Upper closure and rod bearing of a 50 mm air cylinder in a swing clamp, 1,500 a year. Heights are from the cylinder's top face, up positive.
- Cylinder: 50 mm bore, then a 52 mm seat from −14.45 mm. A ring holds the closure down at −6 mm.
- Rod: 18 mm, turning and sliding, side load up to 770 N. It needs a bush 18 × 22 × 12, a lip seal 18 × 24 × 3.5 and a wiper 18 × 25 × 3.
- Piston stops at −20.3 mm on a rubber ring 25 × 2 mm.
- Dowel: 6 mm, radius 16.5 mm, 225° anticlockwise from the port side seen from above, ending at −12.1 mm; it pushes sideways with up to 440 N.
- M5 locking screw at −10.8 mm on the port side, its tip 19 mm from the axis.
- A spatter cup, 30.5 mm inside and 22.8 mm deep, descends to −5.3 mm; a 25 mm ring inside it descends to +15.8 mm.
- O-ring 46 × 2 mm; air to 8 bar.

Rod seal, bush and wiper must share one axis, so every seat is turned in one chucking. 6061-T6 is enough, because the bronze bush takes the wear.

The bush sits high, in a neck that stands 16.8 mm above the cylinder, which gives the rod a long bearing span. The neck is 29.5 mm across: 0.5 mm clear of the cup all round, with 3.75 mm of wall round the bush. Its mouth opens to 26.5 mm for the ring that comes down with the rod.

The rod seal lies below the bush, on the air side, and the wiper above it against dirt. A blind 6.1 mm hole, 8.5 mm deep, steadies the dowel's tip and ends below the rod seal's groove.

The locking screw enters a slot 5.1 mm wide and 5.7 mm high. It stops the gland turning, while the extra height leaves the air load to the ring. An 8.2 mm flange carries that load.

CAD program (build123d, mm):

```python
"""Gland. z = 0 is its underside, 19.3 mm below the cylinder's top face; the port side is +X.

Names in _Z are heights above the cylinder's base, 141.8 mm below that face, with the piston at its lowest.
"""

from math import cos, radians, sin
from build123d import *

STROKE = 20  # guided straight
SWING_TRAVEL = 15  # piston travel that makes the swing
EDGE_R = 0.5
TRACK_PLAY, SOLE_CLEAR = 0.2, 0.1
ROD_TRAVEL = STROKE + 2 * EDGE_R + TRACK_PLAY + SOLE_CLEAR  # edge radii and play in the rod's guide, below the piston, come on top of the straight stroke
BORE = 50
BODY_H = 141.8
SIDE_SCREW_Z = 131
SEAT_D = 52
UPPER_RING_INSET = 6  # top to the ring's inner face
GLAND_FLANGE_Z = 127.6
LEAD_IN = 0.5
BREAK = 0.3
SPIGOT_D = BORE - 0.1
FLANGE_D, FLANGE_BREAK = SEAT_D - 0.2, 0.2  # the break clears the corner of the seat
O_GROOVE_D, O_GROOVE_W = 46.8, 2.7
LIP_GROOVE_D = 24
LIP_GROOVE_W = 3.8
BUMPER_OD = 25
BUMPER_T = 2
BUMPER_SUNK = 1
BUMPER_SEAT_D = BUMPER_OD + 0.4
GUIDE_Z = 11
GUIDE_H = 35.7
WEB_ANGLE = 225  # of the dowel, anticlockwise from the port side
DOWEL_R = 16.5
DOWEL_TIP_D = 6.1
DOWEL_TIP_DEPTH = 8.5
PISTON_Z = GUIDE_Z + GUIDE_H + BUMPER_T - BUMPER_SUNK
PISTON_H = 37.5
GLAND_Z = PISTON_Z + PISTON_H + SWING_TRAVEL + ROD_TRAVEL + BUMPER_T - BUMPER_SUNK
GLAND_TOP_Z = BODY_H - UPPER_RING_INSET
NECK_D, NECK_TOP_Z = 29.5, 158.6  # inside the cup over the whole stroke
NECK_MOUTH_D, NECK_MOUTH_Z = 26.5, 155  # room for the ring that comes down with the rod
GLAND_GROOVE_Z = 123.7
ROD_SEAL_Z = 131.5  # its groove lies above the hole for the dowel's tip
ROD_CLEAR_D = 18.4
BUSH_D = 22
BUSH_Z = 137.4
WIPER_GROOVE_D, WIPER_GROOVE_W, WIPER_Z, WIPER_MOUTH_D = 25, 3, 150.7, 22.6
LOCK_SLOT_W, LOCK_SLOT_L, LOCK_SLOT_TO = 5.1, 5.7, 18  # the side screw's tip takes the torque, the ring the pressure
ROD_BORE = 18


def polar(radius, angle):
    return radius * cos(radians(angle)), radius * sin(radians(angle))


def half_section(*corners):
    """The half section of a round piece, from (diameter, height) corners."""
    with BuildSketch(Plane.XZ) as section:
        Polygon(*[(d / 2, z) for d, z in corners], align=None)
    return section.sketch


def band(inner_d, outer_d, start, width):
    """The half section of a plain ring or groove."""
    return half_section((inner_d, start), (outer_d, start), (outer_d, start + width), (inner_d, start + width))


flange, top, neck = GLAND_FLANGE_Z - GLAND_Z, GLAND_TOP_Z - GLAND_Z, NECK_TOP_Z - GLAND_Z
bush, wiper, mouth = BUSH_Z - GLAND_Z, WIPER_Z - GLAND_Z, NECK_MOUTH_Z - GLAND_Z
with BuildPart() as gland:
    revolve(half_section(
        (BUMPER_SEAT_D, 0), (SPIGOT_D - 2 * LEAD_IN, 0), (SPIGOT_D, LEAD_IN), (SPIGOT_D, flange),
        (FLANGE_D - 2 * FLANGE_BREAK, flange), (FLANGE_D, flange + FLANGE_BREAK),
        (FLANGE_D, top - BREAK), (FLANGE_D - 2 * BREAK, top), (NECK_D, top),
        (NECK_D, neck - LEAD_IN), (NECK_D - 2 * LEAD_IN, neck), (NECK_MOUTH_D, neck), (NECK_MOUTH_D, mouth),
        (WIPER_MOUTH_D, mouth), (WIPER_MOUTH_D, wiper), (BUSH_D, wiper - LEAD_IN), (BUSH_D, bush),
        (ROD_CLEAR_D, bush), (ROD_CLEAR_D, BUMPER_SUNK), (BUMPER_SEAT_D, BUMPER_SUNK),
    ), Axis.Z)
    # Grooves for O-ring, rod seal and wiper
    revolve(band(O_GROOVE_D, BORE, GLAND_GROOVE_Z - GLAND_Z, O_GROOVE_W), Axis.Z, mode=Mode.SUBTRACT)
    revolve(band(ROD_BORE, LIP_GROOVE_D, ROD_SEAL_Z - GLAND_Z, LIP_GROOVE_W), Axis.Z, mode=Mode.SUBTRACT)
    revolve(band(ROD_BORE, WIPER_GROOVE_D, wiper, WIPER_GROOVE_W), Axis.Z, mode=Mode.SUBTRACT)
    # Hole for the dowel's tip and slot for the side screw's tip
    with Locations(Location(polar(DOWEL_R, WEB_ANGLE)) * Rot(X=180)):
        CounterSinkHole(DOWEL_TIP_D / 2, DOWEL_TIP_D / 2 + LEAD_IN, DOWEL_TIP_DEPTH, 90)
    with BuildSketch(Plane.YZ.offset(LOCK_SLOT_TO)):
        with Locations((0, SIDE_SCREW_Z - GLAND_Z)):
            SlotOverall(LOCK_SLOT_L, LOCK_SLOT_W, rotation=90)
    extrude(amount=SEAT_D / 2, mode=Mode.SUBTRACT)

result = gland.part
```
